The front of a small table's drawer shows on the outside and takes every pull. Heights run from its mid-height.

- The opening is 282 mm wide, with 67.4 mm clear between the slide tapes above and below. The drawer must run freely in it.
- The sides are 10 mm thick and flush with the front's ends. Each has three dovetails, at -22, 0 and +22 mm: 5 mm thick from the outer face, 7.8 mm long, 7.8 mm wide at the root, with 14 degree flanks and a 1.5 mm radius in the corners at the root. They must not show from outside.
- The bottom is a 4 mm sheet, centred at -22 mm, reaching 3.5 mm into the front.
- A decorative strip, 3 mm wide, is let in 6 mm deep round the outer edge.
- A central knob is held by an M4 screw from inside.
- Pulls reach 25 N.
- 300 a year.

With 0.75 mm at each side and 0.9 mm in height to spare, the front comes out at 280.5 x 66.5 mm.

Its thickness follows from what meets at the ends. The dovetail sockets go in 8 mm from the back and the strip's rebate 6 mm from the front. At 18 mm thick, 4 mm of wood stays between them, and the tails stay hidden.

The sockets have the cutter's round inner end, and their mouths are eased so that the roots of the tails seat. The groove for the bottom is 4.4 mm wide and 4 mm deep, which leaves the sheet loose. It runs the full width in one pass and comes out inside the lowest sockets, where the tails cover it.

The knob's screw has a 4.5 mm hole through the centre. The front is mahogany, sawn, grooved and routed lying flat.

The part in FreeCAD (millimetres):

```python
"""Drawer front."""

import FreeCAD as App
import Part
from FreeCAD import Vector
from math import radians, tan

FRAME_W = 342
APRON_H = 93
LEG = 30
RAIL_T = 12
SPAN_X = FRAME_W - 2 * LEG
FIT = 0.2
TAIL_ANGLE = 14
TAIL_SEAT, SOCKET_EASE = 1, 2  # a tail's corners seat just inside its socket's round end; the socket's chamfer clears its root
SCREW_CLEAR = 4.5
SIDE_GAP, HEAD_GAP = 0.75, 1.7
TAPE_T = 0.8
DRAWER_W, DRAWER_H = SPAN_X - 2 * SIDE_GAP, APRON_H - 2 * RAIL_T - TAPE_T - HEAD_GAP
FRONT_T = 18
SIDE_T = 10
TAIL_ROOT, TAIL_L, TAIL_PITCH = 8, 8, 22
TAIL_YS = (-TAIL_PITCH, 0, TAIL_PITCH)
BOTTOM_T, GROOVE_DEPTH = 4, 4
GROOVE_W = BOTTOM_T + 2 * FIT
BEAD_T = 3
BEAD_SEAT = 6


def tail_tip(root, length):
    return root + 2 * length * tan(radians(TAIL_ANGLE))


def dovetail_socket(root, length, thickness):
    """For a board of that thickness. Along z, open on y = 0 and rounded like the cutters toward +y."""
    flat, mouth = thickness / 2 - TAIL_SEAT, root + 2 * SOCKET_EASE
    parts = []
    for near, far, depth in (root, tail_tip(root, length), length), (mouth, root, SOCKET_EASE):
        outline = Part.makePolygon([
            Vector(-near / 2, 0, 0),
            Vector(near / 2, 0, 0),
            Vector(far / 2, 0, depth),
            Vector(-far / 2, 0, depth),
            Vector(-near / 2, 0, 0),
        ])
        straight = Part.Face(outline).extrude(Vector(0, flat, 0))
        round_end = Part.makeCone(near / 2, far / 2, depth, Vector(0, flat, 0), Vector(0, 0, 1), 180)
        parts += [straight, round_end]
    return parts[0].multiFuse(parts[1:]).removeSplitter()


def drawer_end(thickness):
    """Front or back, its inner face on z = 0."""
    end = Part.makeBox(DRAWER_W, DRAWER_H, thickness, Vector(-DRAWER_W / 2, -DRAWER_H / 2, 0))
    socket = dovetail_socket(TAIL_ROOT, TAIL_L, SIDE_T)
    for side in (1, -1):
        turned = socket.rotated(Vector(0, 0, 0), Vector(0, 0, 1), side * 90)
        for y in TAIL_YS:
            end = end.cut(turned.translated(Vector(side * DRAWER_W / 2, y, 0)))
    groove = Part.makeBox(
        DRAWER_W, GROOVE_W, GROOVE_DEPTH, Vector(-DRAWER_W / 2, -TAIL_PITCH - GROOVE_W / 2, 0)
    )
    return end.cut(groove)


# rebate for the cockbead
rebate = Part.makeBox(
    DRAWER_W, DRAWER_H, BEAD_SEAT, Vector(-DRAWER_W / 2, -DRAWER_H / 2, FRONT_T - BEAD_SEAT)
).cut(
    Part.makeBox(
        DRAWER_W - 2 * BEAD_T,
        DRAWER_H - 2 * BEAD_T,
        BEAD_SEAT,
        Vector(-DRAWER_W / 2 + BEAD_T, -DRAWER_H / 2 + BEAD_T, FRONT_T - BEAD_SEAT),
    )
)

screw_hole = Part.makeCylinder(SCREW_CLEAR / 2, FRONT_T + 2, Vector(0, 0, -1))

result = drawer_end(FRONT_T).cut(rebate).cut(screw_hole).removeSplitter()
Part.show(result)
```
